One pin carries the lever of a drive tray; we build 200,000 trays a year. Heights are from the tray's underside.

The plastic housing holds the pin in its floor, from 0 to 2.7, and in its roof, from 14 to 15.9. A thin steel sheet later covers the roof at 15.9, so nothing may stand above that or below 0. The lever's hub turns on the pin from 2.9 up to 10.8. Above the hub is a torsion coil with an inside diameter of 4.0 at its tightest, which mustn't bind. Bores will be made to suit your diameter.

A finger pulling the lever against its stop puts 490 N across the pin, spread over the hub. The housing's plastic yields at about 55 MPa. The pin goes in from above, on the bench, and must find its own depth.

Bending and the soft plastic round the ends set the diameter; the coil caps it. At 3.5 mm there is 0.25 left inside the coil.

The load's centre is low, so the floor takes about 290 N on 2.4 × 3.5 mm above the pin's chamfer, 35 MPa. Bending peaks near 290 × (6.2 − 2.35) = 1,120 N mm, and with a section modulus of 4.2 mm³ that is 265 MPa. Annealed 304 would yield at this, so the pin is headed from hard-drawn 304 wire.

The head, 4.5 across and 1 high, stops the pin at its depth and adds bearing area in the roof, where only 0.8 of shank is left below it. Overall length is 15.7. Set 0.1 above the underside, the pin ends 0.1 below the cover sheet. A 0.2 chamfer leads it into its press fit.

CAD program (OpenSCAD, mm):

```openscad
// Pivot pin. Pressed in from above until its head seats; the steel cover sheet lies over the head and keeps it in.

$fn = 96;

pin_d = 3.5;
pin_l = 15.7;
pin_point = 0.2;
pin_head_d = 4.5;
pin_head_h = 1;
pin_profile = [[0, 0], [pin_d / 2 - pin_point, 0], [pin_d / 2, pin_point], [pin_d / 2, pin_l - pin_head_h],
               [pin_head_d / 2, pin_l - pin_head_h], [pin_head_d / 2, pin_l], [0, pin_l]];

module pin() {
    rotate_extrude() polygon(pin_profile);
}

pin();
```
